The stiff inside of a prosthetic fingertip turns on the middle joint and is pulled shut by a cord. Datum: the hinge; x to the tip, z to the palm.

- Hinge pin 2.5 x 14 mm through a fixed tongue 7 mm wide. On the back, the tongue's shell reaches x = 9.8 when the finger is straight: up to z = -1.9 at the tongue, and up to z = -4.7 over its full width of 15 mm. A bronze bush, 4.5 mm outside, goes in on the +y side; its flange fills y = 3.8 to 5.
- At y = 4.4 the cord leaves that flange on a 3.5 mm radius, heading to the tip and 20° toward the back. It ends in a steel block 3 x 2.5 x 10 mm, drawn up by an M1.6 x 8 screw whose head bears on a plate 7 x 3.4 x 1.5 mm. The wearer's clinic adjusts it.
- A return spring, 3.6 mm in diameter, runs from (12.8, 0, -4) to a 1.5 mm pin in the tip.
- It turns 90°.
- A 0.9 mm skin covers it; with skin it may reach 50 mm.
- Loads: 7.5 N on the pad at x = 40, 86 N in the cord with the finger straight; 13 N and 120 N in a fist, where the cord lifts off the flange and runs 4.2 mm from the hinge.
- 600 a year.

Channel, slot and pocket cross at odd angles in a part the size of a fingertip. No cutter or simple mould reaches them all, so I print it in PA12 powder. The holes that must fit, for hinge pin, bush and spring pin, are sized afterwards in a jig.

Two cheeks, 2 mm thick, straddle the tongue. The outside follows a fingertip that bends toward the palm, less the skin.

The cord's block drops through a window into a channel that lets it slide, and the channel also keeps its cross pin in. The plate slides in from the side and spreads the pull: 120 N on about 20 mm² is 6 MPa, which nylon can hold for long. The screw's head lies in an open groove, so a key reaches it once the skin is off. One turn draws 0.35 mm, or 6° of the tip.

The spring swings in a slot 4.2 mm wide down the middle, and its pin sits at x = 35.

The part in CadQuery (millimetres):

```python
"""Fingertip core."""

import math
import cadquery as cq

Y = cq.Vector(0, 1, 0)
DIGIT_W = 15
PLAY = 0.05
PIN_GRIP = 0.03
PRINT_PLAY = 0.3
BUSH_D = 4.5
TIE_D = 1.6
DRUM_R, TENDON_D = 3, 1  # radius of the flange that the cord lies on, and the cord's diameter
TENDON_R = DRUM_R + TENDON_D / 2
HINGE_X = 9.8
HINGE_PIN_D = 2.5
HEAD_LENGTH = 19.6
TONGUE_Y, CHEEK_IN, CHEEK_OUT, CHEEK_R = 3.5, 5, 7, 3.5
TENDON_Y = 4.4
TENDON_LEAVES = 70
FERRULE_LENGTH, FERRULE_FROM, FERRULE_SLIDE, TAKE_UP, SETTING_SEAT = 10, 6, 3, 1.5, 21  # along the tendon from there
FERRULE = (3, 2.5)
SEAT_PLATE = (7, 3.4, 1.5)
SEAT_WINDOW, SETTING_WAY = 6, 3.4  # from the seat plate's pocket into the spring's slot, and the groove for the screw's head
SMALL_PIN_SEAT = 1.45
SPRING_PIN = (35, 0, 2)
SPRING_D = 3.6
SKIN_T = 0.9
CREASE = cq.Plane(origin=(6, 0, 5.2), xDir=Y, normal=(1, 0, 0.25))
FINGERTIP = [(3, 0, -4.7, 8.5, 9.7, 9.9, 3.4), (11, 0, -4.7, 9.4, 9.3, 10.6, 2.8), (18, 0, -3.4, 7.8, 8, 8.9, 2.4), (25, 0, -1.4, 6.6, 6.8, 7.2, 2.2),
             (31, 0, 0.8, 6.6, 6.8, 7.4, 2.2), (37, 0, 4.2, 6.4, 6.6, 6.8, 2.1), (41, 0, 6.8, 6.1, 5.9, 5.9, 2.1), (44, 0, 8.4, 4.9, 4.4, 4.4, 2), (45.6, 0, 9.2, 2.2, 2, 2, 2)]
FINGER_PAD = cq.Plane(origin=(40.2, 0, 11.4), xDir=Y, normal=(-0.3, 0, 1))


def block(x0, x1, y0, y1, z0, z1):
    return cq.Workplane("XY", origin=(x0, y0, z0)).box(x1 - x0, y1 - y0, z1 - z0, centered=False)


def ring(x, y, z, half, up, down, n):
    """One section of a sculpted body; n is 2 for an ellipse and more for a fuller shape."""
    points = []
    for k in range(24):
        c, s = math.cos(k * math.pi / 12), math.sin(k * math.pi / 12)
        r = (abs(c) ** n + abs(s) ** n) ** (-1 / n)
        points.append(cq.Vector(x, y + half * r * c, z + (up if s > 0 else down) * r * s))
    curve = cq.Edge.makeSpline(points[18:] + points[:18], periodic=True, parameters=list(range(25)))
    return cq.Wire.assembleEdges([curve])


def lining(rows, wall):
    """The rows of the room inside a wall that closes the far end too."""
    tip = rows[-1][0]
    return [(x - wall * max(0, 1 - (tip - x) / (8 * wall)), y, z, half - wall, up - wall, down - wall, n)
            for x, y, z, half, up, down, n in rows]


def body(rows):
    """A smooth solid through the rows; one more between each two keeps the loft from bulging."""
    padded = [[2 * a - b for a, b in zip(rows[0], rows[1])], *rows, [2 * a - b for a, b in zip(rows[-1], rows[-2])]]
    between = [[(9 * (b + c) - a - d) / 16 for a, b, c, d in zip(*padded[k:k + 4])] for k in range(len(rows) - 1)]
    sections = [ring(*r) for pair in zip(rows, between) for r in pair] + [ring(*rows[-1])]
    return cq.Workplane(obj=cq.Solid.makeLoft(sections))


leaves = math.radians(TENDON_LEAVES)
TENDON_LINE = cq.Plane(
    origin=(TENDON_R * math.cos(leaves), TENDON_Y, TENDON_R * math.sin(leaves)),
    xDir=(math.cos(leaves), 0, math.sin(leaves)),
    normal=(math.sin(leaves), 0, -math.cos(leaves)),
)


def along_tendon(distance):
    return cq.Workplane(TENDON_LINE).workplane(offset=distance)


high, half = (v / 2 + 0.1 for v in FERRULE)
mouth = FERRULE_FROM - FERRULE_SLIDE

part = body(lining(FINGERTIP, SKIN_T))
part = part.cut(cq.Workplane(CREASE).workplane(offset=0.2).rect(80, 80).extrude(-40))
part = part.cut(cq.Workplane(FINGER_PAD).workplane(offset=-SKIN_T).circle(8).extrude(5 + SKIN_T))

for sign in (1, -1):
    cheek = (
        cq.Workplane("XZ", origin=(0, sign * (CHEEK_IN + CHEEK_OUT) / 2, 0))
        .circle(CHEEK_R)
        .extrude((CHEEK_OUT - CHEEK_IN) / 2, both=True)
        .polyline([(0, -CHEEK_R), (11, -CHEEK_R - 0.6), (11, 1), (6, 2), (0, 2.6)])
        .close()
        .extrude((CHEEK_OUT - CHEEK_IN) / 2, both=True)
    )
    part = part.union(cheek)
part = part.union(cq.Workplane("XZ", origin=(0, -TONGUE_Y - PRINT_PLAY, 0)).circle(BUSH_D / 2).extrude(2))
part = part.cut(cq.Workplane("XZ").circle(HINGE_PIN_D / 2 + PLAY).extrude(CHEEK_OUT))
part = part.cut(cq.Workplane("XZ").circle((BUSH_D - PIN_GRIP) / 2).extrude(-CHEEK_OUT))

# the ferrule's channel, and the window that it is dropped in through
part = part.cut(
    along_tendon(mouth).box(2 * high, 2 * half, FERRULE_SLIDE + FERRULE_LENGTH + TAKE_UP, centered=(True, True, False))
)
part = part.cut(
    along_tendon(mouth).box(8, 2 * half, FERRULE_LENGTH + 2 * PRINT_PLAY, centered=(False, True, False))
)

# the seat plate slides in from the side, and stops on its corners
seat_pocket = (
    along_tendon(SETTING_SEAT - SEAT_PLATE[2])
    .center(0, -SEAT_PLATE[1] / 4)
    .rect(SEAT_PLATE[0] + PRINT_PLAY, 1.5 * SEAT_PLATE[1] + PRINT_PLAY)
    .extrude(SEAT_PLATE[2] + PRINT_PLAY)
    .edges(cq.selectors.ParallelDirSelector(TENDON_LINE.zDir))
    .fillet(1)
)
seat_window = (
    along_tendon(SETTING_SEAT - SEAT_PLATE[2])
    .rect(SEAT_WINDOW, 2 * TENDON_Y)
    .extrude(SEAT_PLATE[2] + PRINT_PLAY)
)
part = part.cut(seat_pocket).cut(seat_window)
part = part.cut(along_tendon(FERRULE_FROM).circle((TIE_D + PRINT_PLAY) / 2).extrude(SETTING_SEAT - FERRULE_FROM))
part = part.cut(
    along_tendon(SETTING_SEAT).center(0, -SETTING_WAY / 2).slot2D(2 * SETTING_WAY, SETTING_WAY, 90).extrude(8)
)

clear = HEAD_LENGTH - HINGE_X + 0.5
part = part.cut(block(CHEEK_R + 1, clear, -CHEEK_IN, CHEEK_IN, -20, -0.8))
part = part.cut(block(CHEEK_R + 1, clear, -DIGIT_W, DIGIT_W, -20, -CHEEK_R - 0.8))

# the spring swings in this slot
part = part.cut(
    cq.Workplane("XZ")
    .polyline([(5, -15), (SPRING_PIN[0] + 2, SPRING_PIN[2] - 1.9), (SPRING_PIN[0] + 2, SPRING_PIN[2] + 2.4), (5, 0)])
    .close()
    .extrude(SPRING_D / 2 + PRINT_PLAY, both=True)
)
part = part.cut(cq.Workplane("XZ", origin=SPRING_PIN).circle(SMALL_PIN_SEAT / 2).extrude(DIGIT_W / 2, both=True))

result = part
```
